Along the left of a telescopic boom, as seen from the front, a tray carries two 8 mm vacuum tubes, a sensor cable and an energy chain, 42 wide and 24 high, that rolls along it at each stroke. Lengths are from the back of the boom's front collar. Four M6 threads in the mounting face lie in line at 105, 460, 820 and 1,090 mm. The chain lies with its middle 80 mm out from that face and its underside 32 mm below the screw line. Its fixed end has M5 threads 62.5 mm out, at 200 and 220 mm. A junction block, 90 mm wide, has its middle 35 mm from the collar, with M6 threads there 28 and 78 mm out. The boom works outdoors, up to 65 degrees from level. 150 a year.

The chain rolls over the floor thousands of times and would wear through paint, so the tray is bare 304 stainless, 2 mm thick. It is a channel with two bends, laser-cut and folded. The width is 106 mm: the chain runs on the outer side, and the tubes and cable lie between it and the inner wall. That wall is 46 mm high, because it takes the mounting screws 34 mm above the underside. The outer one is 24 mm, enough to guide the chain and low enough to lay the lines in from the side. Loose in their lane, which is 57 mm wide, the tubes and the cable could slump under the chain with the boom up, and it would chafe them until a vacuum tube leaks. So cable ties hold them to the floor, through four pairs of 6 mm holes, 14 and 40 mm out from the mounting face, at 300, 550, 800 and 1,050 mm from the collar. The outer holes end 16 mm short of the chain, which leaves room for the ties. The tray is 1,125 mm long and stops 5 mm short of the collar. All screw holes are clearance holes, 6.6 mm for M6 and 5.5 for M5, so the threads stay in the parts it joins.

CAD program (FreeCAD, mm):

```python
"""Left tray. Seen from the front, x runs right and y up from the boom's axis, and z runs forward along the boom.

The back of the front collar is at z = 1380, the mounting face at x = -72 and the screw line at y = -54.
"""

import math

import FreeCAD as App
import Part
from FreeCAD import Vector

CLEAR = {5: 5.5, 6: 6.6, 8: 9, 10: 11, 12: 13.5, 16: 17.5, 20: 22}  # ISO 273 medium
CHEEK_T = 12
OUTER = (120, 180, 6, 12)
TRAY_X, TRAY_W, TRAY_S, TRAY_N, TRAY_T, TRAY_WALLS = OUTER[0] / 2 + CHEEK_T, 106, (250, 1375), -88, 2, (46, 24)
TRAY_SCREW_S, TRAY_SCREW_N = (290, 560, 920, 1275), -54  # mounting screws: places along the boom, and height from its axis
HOSE_BLOCK_S = 1345
CHAIN = (42, 24, 7)
CHAIN_X = 152
CHAIN_S = (500, 1150)
CHAIN_SCREW_S = (10, 30)
TIE_HOLE, TIE_OUT, TIE_S = 6, (14, 40), (330, 580, 830, 1080)  # cable ties hold the tubes and the cable: hole, places out from the mounting face and along the boom

X, Y = Vector(1, 0, 0), Vector(0, 1, 0)
CHAIN_SCREW_X = (CHAIN[0] - CHAIN[2]) / 2


def path(corners):
    """Lines through corners (x, y); a corner (x, y, r) is rounded."""
    points, runs = [Vector(c[0], c[1], 0) for c in corners], []
    for k, (corner, p) in enumerate(zip(corners, points)):
        if len(corner) == 2:
            runs.append((p, None, p))
            continue
        a, b = (points[k - 1] - p).normalize(), (points[(k + 1) % len(points)] - p).normalize()
        half = a.getAngle(b) / 2
        reach = corner[2] / math.tan(half)
        middle = p + (a + b).normalize() * (corner[2] * (1 / math.sin(half) - 1))
        runs.append((p + a * reach, middle, p + b * reach))
    edges = []
    for k, (start, middle, end) in enumerate(runs):
        if middle is not None:
            edges.append(Part.Arc(start, middle, end).toShape())
        following = runs[(k + 1) % len(runs)][0]
        if (following - end).Length > 1e-6:
            edges.append(Part.LineSegment(end, following).toShape())
    return Part.Wire(edges)


def drill(d, depth, point, way):
    """Cuts a round hole from a point along a way."""
    global part
    part = part.cut(Part.makeCylinder(d / 2, depth, Vector(*point), way))


hand = -1

inner, outer, r = TRAY_X, TRAY_X + TRAY_W, 2 * TRAY_T + 1
line = [
    (outer, TRAY_N + TRAY_WALLS[1]),
    (outer, TRAY_N, r),
    (inner, TRAY_N, r),
    (inner, TRAY_N + TRAY_WALLS[0]),
    (inner + TRAY_T, TRAY_N + TRAY_WALLS[0]),
    (inner + TRAY_T, TRAY_N + TRAY_T, r - TRAY_T),
    (outer - TRAY_T, TRAY_N + TRAY_T, r - TRAY_T),
    (outer - TRAY_T, TRAY_N + TRAY_WALLS[1]),
]
profile = Part.Face(path([(hand * x, *rest) for x, *rest in line]))
profile.translate(Vector(0, 0, TRAY_S[0]))
part = profile.extrude(Vector(0, 0, TRAY_S[1] - TRAY_S[0]))
for s in TRAY_SCREW_S:
    drill(CLEAR[6], TRAY_T, (hand * inner, TRAY_SCREW_N, s), X * hand)
for x in (-25, 25):
    drill(CLEAR[6], TRAY_T, (hand * (inner + TRAY_W / 2 + x), TRAY_N, HOSE_BLOCK_S), Y)
for s in CHAIN_SCREW_S:
    drill(CLEAR[5], TRAY_T, (hand * (CHAIN_X - CHAIN_SCREW_X), TRAY_N, CHAIN_S[1] + s), Y)
for s in TIE_S:
    for out in TIE_OUT:
        drill(TIE_HOLE, TRAY_T, (hand * (inner + out), TRAY_N, s), Y)

result = part
Part.show(result)
```
